Two brushes lie end to end across the front of a pool robot, and this piece carries their inner ends from the chassis. From the brushes' axis at the robot's middle, the brush ends lie at ±4.5 mm, each with a 12.3 mm bore 15 deep; the chassis's roof, 3 mm thick, has its underside 53 mm up, runs flat to an edge 28.4 mm ahead of the axis and curves down at a radius of 53 behind it, and a boss for a 2.9 mm screw faces down 41 mm behind and 24 mm above the axis. Each brush's outer end sits 12 mm deep on the hexagon of a drive gear and is screwed to it; the gear draws out sideways once the track and the front wheel are off. Set down on its nose, the robot pushes each brush end up with 40 N. An owner must be able to take the piece out from below with a screwdriver; it works in chlorinated water, and we make 50,000 a year.

The gap between the brushes decides the shape: a plate 7 mm wide leaves 1 mm on each side. Its two pins are 12 mm thick and 15 long. Under 40 N at mid-length they see about 2 MPa, so they can be hollow, which keeps the moulding from sinking. Small collars stand 0.7 mm out of the plate and end 0.3 mm short of the brushes, so these can't rub on the plate.

I use acetal because the brushes turn directly on the pins, wet and without grease. Chlorine attacks it slowly from the surface, so it should be a copolymer grade, and a piece with chalky or worn pins must be replaced.

The large force pushes up, so the plate's top follows the roof 0.1 mm below it and leans on it. Little more than the brushes' own weight pulls down. A hook over the roof's front edge, with a 3.3 mm slot, and one screw through an ear at the back are enough for that, and the screw is reached from below. That screw alone doesn't free the piece, though: its pins stand 14.7 mm deep in the brushes, which can't move apart. An owner must first take off both tracks and front wheels, undo the brushes' screws and draw out the two drive gears; the piece then comes forward off the roof's edge and down, together with the brushes. So the part as drawn misses the need to come out from below with a screwdriver.

To meet it, the part must become three: a centre plate 4.4 mm thick with the hook, the ear and a ledge at its foot, and on each side a cheek 2 mm thick, which stands on the ledge, leans on the roof and carries a pin only 4 mm long. The cheeks end 4 mm ahead of the ear, so that it can pass them. With the plate out, 9 − 2 × 2 = 5 mm are free between the cheeks, enough to draw each pin out of its brush. Such a pin stands 3.7 mm deep in the brush and bears 40 / (12 × 3.7) = 0.9 MPa under 40 N, which is little for acetal.

Both faces are sunk by 2.1 mm inside a rim, which leaves a web of 2.8. The mould parts in the plate's middle plane, with one slide for the screw hole.

The part in CadQuery (millimetres):

```python
"""Centre support. Carries the inner end of each brush on a pin; its origin is on their axis. It hooks over the roof's edge and takes one screw from below. Once the drive gears are drawn out, it comes out with the brushes while the body stays shut."""

import math
import cadquery as cq

DRAFT = 0.7  # degrees
UP = (0, 0, 1)
LEFT = (1, 0, 0)
RIGHT = (-1, 0, 0)
CLEAR = {2.2: 2.6, 2.9: 3.3, 3: 3.4, 3.5: 4, 4: 4.4, 4.2: 4.7}
WHEEL_R, WHEEL_RIBS, TRACK_RIBS = 72, 36, 65
BELT = 5
LUG_H = 5
RIB_PITCH = 2 * math.pi * (WHEEL_R + BELT / 2) / WHEEL_RIBS  # of the ribs on the robot's rubber tracks; it only helps to place the brushes' axis
AXLE_Y = (TRACK_RIBS - WHEEL_RIBS) * RIB_PITCH / 4
AXLE_Z = WHEEL_R + BELT + LUG_H
MODULE = 2
RING_TEETH = 64
PINION_TEETH = 16
CENTRES = MODULE * (RING_TEETH - PINION_TEETH) / 2
BRUSH_R = 52
BRUSH_X = 4.5
BRUSH_BITE = 2  # the floor bends the brushes' rubber fins so far
BRUSH_Z = BRUSH_R - BRUSH_BITE
BRUSH_ANGLE = 180 + math.degrees(math.asin((AXLE_Z - BRUSH_Z) / CENTRES))
BRUSH_Y = CENTRES * math.cos(math.radians(BRUSH_ANGLE)) - AXLE_Y
PLUG_L = 15
PIN_D = 12
SUPPORT_W, SUPPORT_R, SUPPORT_FRONT = 7, 36, -26
SUPPORT_SCREW, SUPPORT_EAR = (41, 24), 7  # from the brush's axis
BAY_R = 53
ROOF_Y = -158.4


def cone(at, way, d, length, draft=DRAFT):
    """A round shape, d across at its foot, that narrows along way."""
    tip = d / 2 - length * math.tan(math.radians(draft))
    return cq.Workplane(obj=cq.Solid.makeCone(d / 2, tip, length, cq.Vector(*at), cq.Vector(*way)))


def support_outline(ear, hook, rim=0):
    """The side view, with the ear's points in its back edge and the hook's between its top and front."""
    r, top, front = SUPPORT_R - rim, BAY_R - 0.1 - rim, SUPPORT_FRONT + rim
    middle = (math.acos(r / top) + math.pi / 2) / 2
    side = cq.Workplane("YZ").moveTo(r, 0)
    for point in ear:
        side = side.lineTo(*point)
    side = side.lineTo(r, math.sqrt(top**2 - r**2)).threePointArc(
        (top * math.cos(middle), top * math.sin(middle)), (0, top)
    )
    for point in hook:
        side = side.lineTo(*point)
    side = side.lineTo(front, math.sqrt(r**2 - front**2)).threePointArc((0, -r), (r, 0))
    return side.close().val()


def drafted(wire, x, length, taper):
    """A solid from the outline at x, narrowing over length along the x axis, with sharp corners."""
    end = wire.offset2D(-abs(length) * math.tan(math.radians(taper)), "intersection")[0]
    return cq.Workplane(
        obj=cq.Solid.makeLoft(
            [wire.moved(cq.Location(cq.Vector(x, 0, 0))), end.moved(cq.Location(cq.Vector(x + length, 0, 0)))]
        )
    )


(y, z), top, edge = SUPPORT_SCREW, BAY_R - 0.1, ROOF_Y - BRUSH_Y - 0.2
ear = [(SUPPORT_R, z - SUPPORT_EAR), (y + 4, z - SUPPORT_EAR), (y + 4, z), (SUPPORT_R, z)]
hook = [
    (edge, top),
    (edge, top + 3.3),
    (edge + 3.2, top + 3.3),
    (edge + 3.2, top + 6.6),
    (edge - 3.2, top + 6.6),
    (edge - 3.2, top - 3),
    (SUPPORT_FRONT, top - 10 + 7 / (SUPPORT_FRONT + 1 - (edge - 3.2))),
]
rim = 2.5
under_hook = [
    (edge, top - rim),
    (edge, top - 3.5),
    (SUPPORT_FRONT + rim, top - 9.5 + 6 * (4 - rim) / (SUPPORT_FRONT + 4 - edge)),
]
in_ear = [(SUPPORT_R - rim, z - 4.8), (y - 3.4, z - 4.8), (y - 3.4, z - 2.2), (SUPPORT_R - rim, z - 2.2)]

half = (
    drafted(support_outline(ear, hook), 0, SUPPORT_W / 2, 0.6)  # ear and hook
    .cut(drafted(support_outline(in_ear, under_hook, rim), SUPPORT_W / 2, -2.1, 2))
    .union(cone((1, 0, 0), LEFT, PIN_D + 3, BRUSH_X - 1.3))
    .union(cone((BRUSH_X - 0.3, 0, 0), LEFT, PIN_D, PLUG_L, draft=0.6))
    .cut(cone((BRUSH_X - 0.3 + PLUG_L, 0, 0), RIGHT, 7.4, PLUG_L + BRUSH_X - 1.8))
)

result = half.mirror("YZ", union=True).cut(
    cone((0, y, z - SUPPORT_EAR), UP, CLEAR[2.9] + 0.2, SUPPORT_EAR)
)
```
